In a robot vacuum cleaner's dust bin this frame holds a polypropylene microfibre cloth between the dirt and the fan, and the owner pulls it out by hand through the open door to clean it. From the bin's ceiling and the fan's wall: the fan motor, 24.4 mm thick, lies with its axis 23.5 mm below the ceiling and reaches 37 mm out from the wall; ceiling and wall carry 2 mm foam gaskets that want 0.6 mm of squeeze, the wall's as an arch of 48.2 to 52.2 mm radius about an axis 5 mm above the ceiling, the ceiling's as a strip 48.2 to 52.2 mm from the middle on both sides and 38.3 to 42.3 mm from the wall across the front. A rib from the bin's floor, 1.6 mm wide and on the middle line, bears 47 mm below the ceiling, side ribs stand 52.3 mm from the middle, and the shut door's inner face is 57.5 mm from the wall, and the dirt inlet in it begins 16.6 mm below the ceiling. They need 500,000 a year.

The air must pass the cloth and nothing else, in a space that also holds the motor. So I make a hood over the motor: a half cylinder of 52 mm radius on the gasket's own axis, closed at the front and open to the ceiling and the fan's wall. Its two open rims stand 1.4 mm off those faces, which squeezes the foam by 0.6 mm.

A curved roof gives more cloth than a flat screen. Eight windows of 9.3 × 26.5 mm, 11.5 mm apart, leave about 23 cm² open, and the bars between them carry the cloth. All windows are cut in one direction, so the tool needs no slides.

Polypropylene is moulded straight onto the cloth, which is the same plastic and fuses to it. Walls are 1.8 mm thick.

In front a tab 20 mm wide serves the fingers. It reaches to the door, so shutting the door presses the hood onto the wall's gasket; the floor's rib presses it to the ceiling's.

The model, in CadQuery:

```python
"""Filter frame, in the robot's axes: z runs down, with the bin's ceiling at z = 27.
The fan's wall is at y = -138.5, +y points to the door, and x = 0 is the middle."""

import math
import cadquery as cq

SHELL = 3
DRAFT = 0.6
BIN_Y = -78
BIN_TOP_Z = 24
BIN_MOUTH = (79.4, 43.6)
BIN_INNER_Z = BIN_TOP_Z + SHELL
FAN_WALL_Y = -138.5
FILTER_R = 52
FILTER_Z = 22
FILTER_Y = -97
FILTER_PANES = 8
FILTER_PITCH = 11.5
GASKET_T = 2
GASKET_SQUEEZE = 0.6
FILTER_SEAT_Z, FILTER_SEAT_Y = BIN_INNER_Z + GASKET_T - GASKET_SQUEEZE, FAN_WALL_Y + GASKET_T - GASKET_SQUEEZE


def filter_hood(inset=0):
    r = FILTER_R - inset
    half = math.sqrt(r**2 - (FILTER_SEAT_Z - FILTER_Z) ** 2)
    back, front = FILTER_SEAT_Y - 5 * bool(inset), FILTER_Y - inset
    arch = (
        cq.Workplane("XZ", origin=(0, back, 0))
        .moveTo(-half, FILTER_SEAT_Z)
        .threePointArc((0, FILTER_Z + r), (half, FILTER_SEAT_Z))
        .close()
        .extrude(back - (FILTER_Y + 2))
    )
    block = (
        cq.Workplane("XY", origin=(0, (front - 160) / 2, BIN_TOP_Z))
        .rect(140, front + 160)
        .extrude(80 - BIN_TOP_Z, taper=4)
    )
    return arch.intersect(block)


panes = (
    cq.Sketch()
    .rarray(FILTER_PITCH, 1, FILTER_PANES, 1)
    .rect(FILTER_PITCH - 2.2, 26.5)
    .reset()
    .vertices()
    .fillet(1.5)
)
pane_mouth_z = FILTER_Z + FILTER_R + 1
pane_cutter = (
    cq.Workplane("XY", origin=(0, -120.7, pane_mouth_z))
    .placeSketch(panes)
    .extrude(BIN_TOP_Z + 10 - pane_mouth_z, taper=DRAFT)
)

# Pull tab; the shut door bears on it and presses the hood onto the fan wall's gasket
tab_y0, tab_y1 = FILTER_Y - 1.5, BIN_Y - SHELL
tab = (
    cq.Workplane("XY", origin=(0, (tab_y0 + tab_y1) / 2, FILTER_SEAT_Z))
    .rect(20, tab_y1 - tab_y0)
    .extrude(1.8)
)
tab_lip = (
    cq.Workplane("XY", origin=(0, tab_y1 - 1.8 / 2, FILTER_SEAT_Z))
    .rect(20, 1.8)
    .extrude(BIN_MOUTH[1] - 4 - FILTER_SEAT_Z, taper=DRAFT)
)

result = filter_hood().cut(filter_hood(1.8)).cut(pane_cutter).union(tab).union(tab_lip)
```
